This part ties a clutch's spring to the flywheel. Heights are from the flywheel's seat; angles share one zero.

- Six M8 x 35 bolts, radius 111, from 10°; 29 N m, 16.6 x 2.5 mm washers, 8 mm of thread in the flywheel.
- Three 5 mm dowels, 8 mm high, 9.5 mm sideways from the bolts at 10°, 130° (counterclockwise) and 250° (clockwise).
- Disc and pressure plate: radius 100, up to 18.4 mm; the plate's ridge, under the spring at radius 89, up to 31.1 mm.
- Spring: radius 96, rising to 34.5 mm; its fingers come up through the middle, inside radius 58.
- Pivot ring: 3.5 mm wire on radius 75.9, underside at 32 mm, pushing up with 8.4 kN.
- Nine riveted 6 mm studs, radius 69, from 20°.
- Three drive straps, radius 110: riveted under the cover at 21.5 mm, from 24°; screwed to plate lugs from 56°, reached from above.
- Room: radius 125, height 50 mm; under 1.2 kg.
- 8,500 rpm; 3,000 a year.

Under 1.2 kg with a stiff crown points to aluminium. I use 6061-T6, forged as a cup, because a solid bar would weigh about 5 kg before machining. Turning and milling follow, then anodising.

The crown is 7 mm thick, with its inner face at 35 mm, 0.5 mm above the risen spring. A groove 0.5 mm deep locates the pivot ring. The 117 mm opening is bevelled underneath so that the fingers clear it.

Six legs, 28 mm wide, start at radius 103, 3 mm outside the disc. Between them air and dust get out, and the plate's lugs have room. Pockets put the bolt seats at 24.5 mm, which gives the bolts their 8 mm of thread. Under the washers the aluminium sees about 18,000 / 157 = 115 MPa.

The dowel holes are 5.05 mm, a close fit, and 10 mm deep. Stud and strap rivets get flat counterbored seats, and 15 mm holes let a driver reach the strap screws.

CAD program (CadQuery, mm):

```python
"""Cover. Its feet stand on the flywheel's seat at z = 32."""

from math import cos, pi, radians, sin
import cadquery as cq

RIM_Z1 = 32
EDGE = 0.5
DOWEL_OFFSETS = 9.5, 9.5, -9.5  # beside every second bolt; the odd one lets the cover on one way only
COVER_R, OPENING_R, CROWN_Z, CROWN_R, CROWN_ROUND = 120, 58.5, 74, 100.5, 4
SHOULDER_R, SHOULDER_Z, SHOULDER_ROUND, BRIM_Z = 102.5, 64.5, 3, 60
CEILING_Z, CAVITY_R, CAVITY_ROUND, UNDERSIDE_Z = 67, 97, 1.5, 53.5
OPENING_LAND, OPENING_RELIEF = 3.5, 5.5  # bevel that clears the fingers
GROOVE_R, GROOVE_DEPTH = 2, 0.5  # seat of the upper pivot ring
LEG_W, LEG_ROOT, LEG_R, FOOT_R, DOWEL_HOLE, DOWEL_DEPTH = 28, 2, 103, 118, 5.05, 10
BOLTS, BOLT_R, BOLT_ANGLE, BOLT_HOLE, POCKET_W, POCKET_Z, POCKET_ROUND = 6, 111, 10, 8.5, 19, 56.5, 1
STUDS, STUD_R, STUD_ANGLE, STUD_HOLE, SEAT_D, SEAT_DEPTH = 9, 69, 20, 6.1, 14, 1
STRAPS, STRAP_R, RIVET_ANGLE, SCREW_ANGLE, ACCESS_D, RIVET_SEAT_Z = 3, 110, 24, 56, 15, 59
STUD_SHOULDER = 10
RING_WIRE = 3.5
RING_PLAY = 0.15
RING_R = STUD_R + (STUD_SHOULDER + RING_WIRE) / 2 + RING_PLAY
STRAP_HOLE = 6.1


def polar(r, angle):
    return r * cos(radians(angle)), r * sin(radians(angle))


def around(body, count, angle=0):
    """Copies of a body evenly spaced round the axis."""
    return body.newObject(
        [body.val().moved(cq.Location((0, 0, 0), (0, 0, 1), angle + 360 * k / count)) for k in range(count)])


def dowel_places():
    places = []
    for k, offset in enumerate(DOWEL_OFFSETS):
        angle = BOLT_ANGLE + 360 * k / len(DOWEL_OFFSETS)
        x, y = polar(BOLT_R, angle)
        dx, dy = polar(offset, angle + 90)
        places.append((x + dx, y + dy))
    return places


def rounded(*corners):
    """A sketch from (x, y) or (x, y, corner radius)."""
    points = [c[:2] for c in corners]
    sketch = cq.Sketch().polygon(points + points[:1])
    for x, y, radius in (c for c in corners if len(c) == 3):
        sketch = sketch.reset().vertices(cq.selectors.NearestToPointSelector((x, y, 0))).fillet(radius)
    return sketch.reset()


def cover_section():
    return rounded(
        (OPENING_R, CROWN_Z - OPENING_LAND), (OPENING_R + OPENING_RELIEF, CEILING_Z), (CAVITY_R, CEILING_Z, CAVITY_ROUND),
        (CAVITY_R, UNDERSIDE_Z), (LEG_R, UNDERSIDE_Z, 1), (LEG_R, RIM_Z1 + EDGE), (LEG_R + EDGE, RIM_Z1),
        (FOOT_R, RIM_Z1), (COVER_R, UNDERSIDE_Z), (COVER_R, BRIM_Z, EDGE),
        (SHOULDER_R, SHOULDER_Z, SHOULDER_ROUND), (CROWN_R, CROWN_Z, CROWN_ROUND), (OPENING_R, CROWN_Z, 1))


# air gap between two legs
apex = LEG_W / 2 / sin(pi / BOLTS)
gap_x, gap_y = polar(COVER_R, 180 / BOLTS)
gap = (
    cq.Workplane("XY", origin=(0, 0, UNDERSIDE_Z))
    .polyline([(apex, 0), (apex + gap_x, -gap_y), (apex + gap_x, gap_y)])
    .close()
    .extrude(-UNDERSIDE_Z)
    .edges(">Z")
    .edges("<X")
    .fillet(LEG_ROOT)
)

pocket = (
    cq.Workplane("XY", origin=(BOLT_R + POCKET_W / 2, 0, POCKET_Z))
    .slot2D(2 * POCKET_W, POCKET_W)
    .extrude(CROWN_Z - POCKET_Z)
    .edges("<Z")
    .fillet(POCKET_ROUND)
)

groove = (
    cq.Workplane("XZ")
    .moveTo(RING_R, CEILING_Z + GROOVE_DEPTH - GROOVE_R)
    .circle(GROOVE_R)
    .revolve(360, (0, 0, 0), (0, 1, 0))
)

dowel_holes = (
    cq.Workplane("XY", origin=(0, 0, RIM_Z1))
    .pushPoints(dowel_places())
    .circle(DOWEL_HOLE / 2)
    .extrude(DOWEL_DEPTH)
)

cover = (
    cq.Workplane("XZ")
    .placeSketch(cover_section())
    .revolve(360, (0, 0, 0), (0, 1, 0))
    .cut(groove)
    .cut(around(gap, BOLTS, BOLT_ANGLE + 180 / BOLTS))
    .cut(around(pocket, BOLTS, BOLT_ANGLE))
    .cut(dowel_holes)
)

result = (
    cover.copyWorkplane(cq.Workplane("XY", origin=(0, 0, CROWN_Z)))
    .polarArray(BOLT_R, BOLT_ANGLE, 360, BOLTS)
    .hole(BOLT_HOLE)
    .polarArray(STUD_R, STUD_ANGLE, 360, STUDS)
    .cboreHole(STUD_HOLE, SEAT_D, SEAT_DEPTH)
    .polarArray(STRAP_R, RIVET_ANGLE, 360, STRAPS)
    .cboreHole(STRAP_HOLE, ACCESS_D, CROWN_Z - RIVET_SEAT_Z)
    .polarArray(STRAP_R, SCREW_ANGLE, 360, STRAPS)
    .hole(ACCESS_D)
)
```
